This is one long side of a robot station's floor-standing cabinet, with a service door in it. 150 a year.

Datum: the deck's top and the cabinet's outer front face.

- The front panel is 2 mm thick. The roof's underside is at 1,023 mm.
- The round-cornered rear panel begins 1,210 mm back. At 708 mm height that edge turns 45° forward, along a sloping console, up to the roof.
- Deck holes for M6, reached from below only: 45, 415, 735 and 1,145 mm back, 18 mm in from the wall's outer face.
- Door leaf: 46.5 to 560.5 mm back, 58.5 to 965.5 mm high. Three hinges take M4 screws 575 mm back, in pairs 26 mm apart, centred at 119, 512 and 905 mm.
- Door frame: a folded pan of 2 mm sheet, welded by its rim to the wall's inner face, 39 to 568 mm back and 51 to 973 mm high outside. It carries the door's seal.
- Fan: 118 mm square body at (720, 926), screws 132 mm square.
- Switch: 36 mm square body at (891, 932), screws 48 mm square.
- Splashes and dust outside.

Everything here lies in one plane except the hold on the deck, so it is one laser blank of 2 mm DC01 with one fold. The lower edge turns 32 mm inward and sits on the deck. Four M6 clinch nuts in that fold take screws from below, and no fixing shows outside.

The blank's other edges follow the front panel, roof, console and rear panel, to which it is welded. The door opening is 520 x 913 mm, which leaves 3 mm round the leaf. The wall doesn't shut that gap; the seal on the door frame behind it does. The strip in front of the opening is only about 41 mm wide, so the wall is floppy until it is welded to its neighbours.

Beside the hinge edge six holes take M4 clinch nuts, because 2 mm of sheet is too thin for a thread that carries a door. Fan and switch get square windows of 120 and 38 mm with 4.5 mm screw holes. The laser cuts them all in one pass.

The part in build123d (millimetres):

```python
"""Far wall. The origin lies on the floor under the robot's axis; x runs back and z up.
The cabinet's outer front face is at x = -355, the deck's top at z = 250 and this wall's outer face at y = 200."""

import math
from typing import NamedTuple
from build123d import *

X, Y, Z = Vector(1, 0, 0), Vector(0, 1, 0), Vector(0, 0, 1)
UNDER = (Align.CENTER, Align.CENTER, Align.MAX)
CLEAR = {3: 3.4, 4: 4.5, 5: 5.5, 6: 6.6, 8: 9, 10: 11, 12: 13.5, 20: 22}
CLINCH = {4: (5.4, 7.9, 2), 5: (6.4, 8.7, 2), 6: (8.7, 11, 4)}  # self-clinching nuts: hole, body, height
DECK_Z = 250
SHEET, BEND_R = 2, 2
FOLD = SHEET + BEND_R
CAB_X0 = -355
CAB_X1 = 895
CAB_HALF = 200
CAB_TOP = 1275
CONSOLE = 300
CORNER_LAP = 40
SILL, SILL_X = 32, (-310, 60, 380, 790)
DOOR_Z = 762
DOOR_HALF = 455
DOOR_GAP = 3
FRONT_HINGE_X, FRONT_DOOR_W, REAR_HINGE_X, REAR_DOOR_W, REAR_DOOR_CUT = 207, 517, 253, 549, 232
HINGE_Y = (-393, 0, 393)
HINGE_HOLES = (13, 13)
LOCK_IN = 43
LOCK_Y = 251
FAN_CUT = 120
FAN_HOLES = 132
SIDE_FAN = (365, 1176)
REAR_FAN_Z = 355
ISOLATOR = (536, 1182)


class Holes(NamedTuple):
    """A row of like holes: their mouths, the way in, and the depth of the full diameter."""

    at: list
    along: Vector
    d: float
    depth: float
    through: bool = True
    thread: float = 0  # tapped so deep; d is then the thread's size
    pitch: float = 0
    counter: tuple = ()  # diameter, depth
    sink: float = 0
    ream: bool = False


def plain(at, along, d, depth, **more):
    return Holes([Vector(p) for p in at], along, d, depth, **more)


def tap_drill(row):
    return round(row.d - row.pitch + 0.01, 1)


def drill(rows):
    for row in rows:
        with Locations(*[Plane(p, z_dir=-row.along) for p in row.at]):
            out = 0.5 if row.through else 0
            if row.thread and not row.through:
                Cylinder(tap_drill(row) / 2, row.depth, align=UNDER, mode=Mode.SUBTRACT)
            Cylinder(row.d / 2, (row.thread or row.depth) + out, align=UNDER, mode=Mode.SUBTRACT)
            if row.counter:
                Cylinder(row.counter[0] / 2, row.counter[1], align=UNDER, mode=Mode.SUBTRACT)
            if row.sink:
                Cone(row.d / 2, row.sink / 2, (row.sink - row.d) / 2, align=UNDER, mode=Mode.SUBTRACT)


def grid(a, b, z=0.0, centre=(0, 0)):
    return [Vector(centre[0] + i * a / 2, centre[1] + j * b / 2, z) for i in (-1, 1) for j in (-1, 1)]


def outline(points, plane=Plane.XY):
    return plane * Face(Wire.make_polygon([tuple(p) for p in points]))


def fold(a, b, out, up, leg):
    """A square bend and its leg. a to b is where the sheet's outer face ends; it runs on along out, then turns toward up."""
    a, b = Vector(a), Vector(b)
    with BuildSketch(Plane(a, out, out.cross(up)), mode=Mode.PRIVATE) as section:
        with BuildLine():
            RadiusArc((0, 0), (FOLD, FOLD), -FOLD)
            Polyline((FOLD, FOLD), (FOLD, leg), (BEND_R, leg), (BEND_R, FOLD))
            RadiusArc((BEND_R, FOLD), (0, SHEET), BEND_R)
            Line((0, SHEET), (0, 0))
        make_face()
    extrude(section.sketch, (b - a).length, dir=(b - a).normalized())


def inset(points, by):
    """A convex outline, anticlockwise, with every side moved in."""
    points = [Vector(p) for p in points]
    normals = [Z.cross((b - a).normalized()) for a, b in zip(points, points[1:] + points[:1])]
    return [p + (normals[k - 1] + normals[k]) * (by / (1 + normals[k - 1].dot(normals[k]))) for k, p in enumerate(points)]


def rectangle(x0, x1, y0, y1):
    return [(x0, y0), (x1, y0), (x1, y1), (x0, y1)]


SILL_SCREWS = [(x, side * (CAB_HALF - SILL + 14)) for x in SILL_X for side in (-1, 1)]
ROOF_Z, WALL_X0 = CAB_TOP - SHEET, CAB_X0 + SHEET
KNEE_DROP = CORNER_LAP * math.tan(math.radians(22.5))
WALL_X1, WALL_KNEE = CAB_X1 - CORNER_LAP, CAB_TOP - CONSOLE - KNEE_DROP


class Door(NamedTuple):
    name: str
    plane: Plane  # on the wall, amid the hinge line; x toward the locks, z outward
    edge: list
    locks: list  # x, y and the way to the door's edge


FRONT_EDGE = rectangle(0, FRONT_DOOR_W, -DOOR_HALF, DOOR_HALF)
FRONT_LOCKS = [(FRONT_DOOR_W - LOCK_IN, y, 0) for y in (-LOCK_Y, LOCK_Y)]
REAR_EDGE = [(0, -DOOR_HALF), (REAR_DOOR_W, -DOOR_HALF), (REAR_DOOR_W, DOOR_HALF - REAR_DOOR_CUT), (REAR_DOOR_W - REAR_DOOR_CUT, DOOR_HALF), (0, DOOR_HALF)]
TOP_LOCK_Y = 270
REAR_LOCKS = [(REAR_DOOR_W - LOCK_IN, -LOCK_Y, 0), (REAR_DOOR_W + DOOR_HALF - REAR_DOOR_CUT - TOP_LOCK_Y - LOCK_IN * math.sqrt(2), TOP_LOCK_Y, 45)]
DOORS = [Door("lift door", Plane((FRONT_HINGE_X, -CAB_HALF, DOOR_Z), -X, -Y), FRONT_EDGE, FRONT_LOCKS),
         Door("electrics door", Plane((REAR_HINGE_X, -CAB_HALF, DOOR_Z), X, -Y), REAR_EDGE, REAR_LOCKS),
         Door("far door", Plane((FRONT_HINGE_X, CAB_HALF, DOOR_Z), -X, Y), FRONT_EDGE, FRONT_LOCKS)]
FAN_AT = [Plane((SIDE_FAN[0], CAB_HALF, SIDE_FAN[1]), -X, Y), Plane((CAB_X1, 0, REAR_FAN_Z), Y, X)]
ISOLATOR_AT, ISOLATOR_HOLES = Plane((ISOLATOR[0], CAB_HALF, ISOLATOR[1]), -X, Y), 48


def hinge_screws(side, z=0.0):
    return [Vector(side * HINGE_HOLES[0], y + k * HINGE_HOLES[1], z) for y in HINGE_Y for k in (-1, 1)]


def window(plane, size, r=4):
    """A cut-out in the sheet under that plane."""
    with BuildSketch(plane, mode=Mode.PRIVATE) as cut:
        RectangleRounded(*size, r)
    extrude(cut.sketch, SHEET, dir=-plane.z_dir, mode=Mode.SUBTRACT)


def pierce(plane, points, d):
    """Round holes that the laser cuts in the sheet under that plane."""
    drill([plain([plane.from_local_coords(Vector(p)) for p in points], -plane.z_dir, d, SHEET)])


def fan_opening(plane):
    window(plane, (FAN_CUT, FAN_CUT))
    pierce(plane, grid(FAN_HOLES, FAN_HOLES), CLEAR[4])


side = 1

with BuildPart() as part:
    edge = [(WALL_X0, DECK_Z + FOLD), (WALL_X1, DECK_Z + FOLD), (WALL_X1, WALL_KNEE), (WALL_X1 - ROOF_Z + WALL_KNEE, ROOF_Z), (WALL_X0, ROOF_Z)]
    extrude(outline(edge, Plane.XZ.offset(-side * CAB_HALF)), SHEET, dir=Y * -side)
    fold((WALL_X0, side * CAB_HALF, DECK_Z + FOLD), (WALL_X1, side * CAB_HALF, DECK_Z + FOLD), -Z, Y * -side, SILL)
    pierce(Plane.XY.offset(DECK_Z + SHEET), [p for p in SILL_SCREWS if p[1] * side > 0], CLINCH[6][0])
    for door in DOORS:
        if door.plane.z_dir.Y * side > 0:
            extrude(outline(inset(door.edge, -DOOR_GAP / 2), door.plane), SHEET, dir=Y * -side, mode=Mode.SUBTRACT)
            pierce(door.plane, hinge_screws(-1), CLINCH[4][0])
    if side > 0:
        fan_opening(FAN_AT[0])
        window(ISOLATOR_AT, (38, 38), 2)
        pierce(ISOLATOR_AT, grid(ISOLATOR_HOLES, ISOLATOR_HOLES), CLEAR[4])

result = part.part
```
